A servo's motor pinion, with 11 teeth of module 0.3 shifted +0.3, drives this wheel at 32:11 from 6.49 mm away, pushing with up to 4.5 N and turning it at 8,110 rpm in light grease. The wheel sits on the shoulder of a steel pinion and drives it through that pinion's 11 cut-down teeth, which are 3.3 mm across (+0.010/-0.012) and stand 1.53 mm above the shoulder. With heights from the shoulder, another gear turns at -0.3 mm, the roof is at 2.2 mm, and round the axis a fixed boss 4.7 mm across comes down to 1.75 mm and the bush in it to 1.6 mm; the yearly need is 30,000.

The speed is high and the force small, which suits moulded acetal: it runs on little grease and adds little inertia. Over a 2 mm face the load is 4.5/(2 x 0.3) = 7.5 MPa before the tooth-form factor.

The 32 teeth are shifted -0.3 to match the pinion. Their nominal centre distance is 6.45 mm, so the given 6.49 leaves 0.04 mm for the scatter of a moulded wheel.

A full 2 mm disc would hit the boss. The top is therefore dished, 0.6 mm deep and 6.8 mm across, which puts its floor at 1.4 mm, clear of boss and bush. The gate sits in that floor, so its remains stay below the rim and can't rub the roof.

The toothed hole is 3.24 mm across, 0.06 tight on the stub's tips. With ±0.035 on a small moulded hole, at least 0.013 mm of grip remains.

The model, in CadQuery:

```python
"""First wheel."""

import math
import cadquery as cq

MESHES = [(11, 32, 0.3), (11, 35, 0.3), (14, 32, 0.3), (11, 35, 0.3), (10, 28, 0.5)]
PRESSURE_ANGLE, SHIFT = 20, [0.3, 0.3, 0.3, 0.3, 0.4]  # pinions are shifted out, wheels in
BACKLASH = [0.034, 0.034, 0.03, 0.02, 0.02]  # of each mesh, half off each gear
WHEEL_FACE = {1: 2, 2: 0.8, 3: 0.9, 4: 2}
DISH_D = 6.8
DISH_DEPTH = 0.6
DISH_SLOPE = 10
STUB_PRESS, STUB_PILOT = {1: 0.06, 2: 0.01, 3: 0.01, 4: 0.01}, {1: 2.9, 2: 3.8, 3: 2.9, 4: 4.4}


def tan(degrees):
    return math.tan(math.radians(degrees))


def polar(radius, radians):
    return radius * math.cos(radians), radius * math.sin(radians)


class Teeth:
    def __init__(self, count, module, shift, thinning):
        self.count = count
        self.module = module
        self.shift = shift
        self.thinning = thinning


def pinion_of(gear):
    count, _, module = MESHES[gear]
    return Teeth(count, module, SHIFT[gear], BACKLASH[gear] / 2)


def wheel_of(gear):
    _, count, module = MESHES[gear - 1]
    return Teeth(count, module, -SHIFT[gear - 1], BACKLASH[gear - 1] / 2)


def tip_d(teeth):
    return teeth.module * (teeth.count + 2 + 2 * teeth.shift)


def flank(teeth):
    """(radius, half the tooth's angle) at the root and at three points of the involute, the last just beyond the tip."""
    pitch, alpha, outer = teeth.module * teeth.count / 2, math.radians(PRESSURE_ANGLE), tip_d(teeth) / 2 + 0.02
    base, root = pitch * math.cos(alpha), pitch - teeth.module * (1.25 - teeth.shift)
    thickness = teeth.module * (math.pi / 2 + 2 * teeth.shift * math.tan(alpha)) - teeth.thinning

    def half(radius):
        roll = math.acos(min(base / radius, 1))
        return thickness / (2 * pitch) + math.tan(alpha) - alpha - math.tan(roll) + roll

    start = max(base, root)
    return [(r, half(r)) for r in (root, start, (start + outer) / 2, outer)]


def tooth_gaps(teeth, height):
    """All gaps of an involute gear that has a tooth on +X."""
    points = flank(teeth)
    left = [polar(r, math.pi / teeth.count - half) for r, half in points]
    right = [(x, -y) for x, y in left]
    gap = (
        cq.Workplane("XY")
        .moveTo(*left[0])
        .lineTo(*left[1])
        .threePointArc(left[2], left[3])
        .threePointArc((points[3][0], 0), right[3])
        .threePointArc(right[2], right[1])
        .lineTo(*right[0])
        .close()
        .extrude(height)
        .val()
    )
    return (
        cq.Workplane("XY")
        .polarArray(0, 180 / teeth.count, 360, teeth.count)
        .eachpoint(lambda loc: gap.moved(loc))
    )


def stub_d(gear):
    """A pinion's teeth are turned down to their pitch circle where the wheel sits."""
    return pinion_of(gear).count * pinion_of(gear).module


def stub_hole(gear):
    """The wheel's splined hole: the stub's own flanks, and tight on its tips."""
    height = WHEEL_FACE[gear]
    pilot = cq.Workplane("XY").circle(STUB_PILOT[gear] / 2).extrude(height)
    return (
        cq.Workplane("XY")
        .circle((stub_d(gear) - STUB_PRESS[gear]) / 2)
        .extrude(height)
        .cut(tooth_gaps(pinion_of(gear), height))
        .union(pilot)
    )


def toothed_wheel(gear):
    return (
        cq.Workplane("XY")
        .circle(tip_d(wheel_of(gear)) / 2)
        .extrude(WHEEL_FACE[gear])
        .cut(tooth_gaps(wheel_of(gear), WHEEL_FACE[gear]))
        .cut(stub_hole(gear))
    )


dish = cq.Solid.makeCone(
    DISH_D / 2,
    DISH_D / 2 + DISH_DEPTH * tan(DISH_SLOPE),
    DISH_DEPTH,
    pnt=cq.Vector(0, 0, WHEEL_FACE[1] - DISH_DEPTH),
)

result = toothed_wheel(1).cut(cq.Workplane(obj=dish))
```
